The rod carries an air cylinder's push, up to 4.9 kN, to the customer's clamp. Distances are from its working end.

- Work: M10 female thread. A fitter must be able to hold the rod with a spanner while it is fully in.
- Body face at 8 with the rod in; the stroke is 10 mm outward.
- Wiper lip for a 20 mm rod, touching from about 8.4 with the rod in.
- Bush for a 20 mm rod, 14 to 24 with the rod in.
- Piston: seats at 39.5, with a 14 mm hole through a 9 mm web. An O-ring, 14 x 1.5, seals in that hole at 43 to 45.
- An M10 x 16 screw with a 2 mm washer clamps the piston from behind, at 12 N m.
- Air at 10 bar reaches the screw and must not leak through the rod.
- Dust and condensation. 3,000 a year.

Condensation and a running seal lip call for stainless steel. 303 cuts freely, and the 20 mm running face is polished. Spigot and running face are turned in one chucking, so the piston sits true to the bush.

The spigot is 13.96 mm across and 8.8 mm long. It ends 0.2 mm short of the web's rear face, so the washer clamps the piston and not the spigot.

Both ends are tapped M10 to 17 mm. The drillings stay blind, with about 5 mm of solid steel between them, so air can't pass. At the working end a countersink and a 2 mm relief lead the customer's screw in.

Two flats, 16 mm across and 7 mm long, take the spanner. They end before the wiper's lip, which therefore always runs on a full circle. Beside the thread relief the flats leave about 197 mm², so 4,910 N gives 25 MPa.

The model, in OpenSCAD:

```openscad
// Piston rod. Working end on z = 0.

$fn = 96;
eps = 0.01;

STROKE = 10;
LEAD = 0.5;  // lead-in chamfer
BREAK = 0.3;  // broken edge
POINT = 140;  // drill point
M10 = 10;
M10_CORE = 8.5;
CAP_END_AT = 14;
ROD_D = 20;
ROD_OUT = 8;
ROD_CHAMFER = 0.4;
FLATS = 16;
FLATS_L = 7;
ROD_CSK_D = 12.2;
ROD_RECESS_D = 10.4;
ROD_RECESS_L = 2;
// depths at both ends
ROD_THREAD = 17;
ROD_DRILL = 20;
SPIGOT_D = 14;
SPIGOT_PLAY = 0.04;
SPIGOT_SHORT = 0.2;
PISTON_L = 18;
PISTON_WEB = 9;
CUSHION_BASE = 2.5;
PAD_H = 1;
SPRING_RECESS_L = PISTON_L - CUSHION_BASE - PISTON_WEB;
PISTON_AT = CAP_END_AT + STROKE + PAD_H;
WEB_AT = PISTON_AT + SPRING_RECESS_L;
SHOULDER_L = ROD_OUT + WEB_AT;
ROD_L = SHOULDER_L + PISTON_WEB - SPIGOT_SHORT;

spigot = (SPIGOT_D - SPIGOT_PLAY) / 2;

function point_height(d) = d / 2 / tan(POINT / 2);

// Blind tapped hole below z = 0, down to the drill's point.
module tapped_hole(major, core, thread, drilled) {
    rotate_extrude()
        polygon([
            [0, eps], [major / 2, eps],
            [major / 2, -thread], [core / 2, -thread],
            [core / 2, -drilled], [0, -drilled - point_height(core)]
        ]);
}

module rod_body() {
    rotate_extrude()
        polygon([
            [0, 0],
            [ROD_D / 2 - ROD_CHAMFER, 0],
            [ROD_D / 2, -ROD_CHAMFER],
            [ROD_D / 2, -SHOULDER_L + BREAK],
            [ROD_D / 2 - BREAK, -SHOULDER_L],
            [spigot, -SHOULDER_L],
            [spigot, -ROD_L + LEAD],
            [spigot - LEAD, -ROD_L],
            [0, -ROD_L]
        ]);
}

// Countersink and thread recess at the working end.
module recess() {
    csk_h = (ROD_CSK_D - ROD_RECESS_D) / 2;
    rotate_extrude()
        polygon([
            [0, eps], [ROD_CSK_D / 2 + eps, eps],
            [ROD_RECESS_D / 2, -csk_h],
            [ROD_RECESS_D / 2, -ROD_RECESS_L], [0, -ROD_RECESS_L]
        ]);
}

module flats() {
    for (a = [0, 180])
        rotate([0, 0, a])
            translate([-ROD_D, FLATS / 2, -FLATS_L])
                cube([2 * ROD_D, ROD_D, FLATS_L + eps]);
}

difference() {
    rod_body();
    recess();
    tapped_hole(M10, M10_CORE, ROD_THREAD, ROD_DRILL);
    translate([0, 0, -ROD_L])
        mirror([0, 0, 1])
            tapped_hole(M10, M10_CORE, ROD_THREAD, ROD_DRILL);
    flats();
}
```
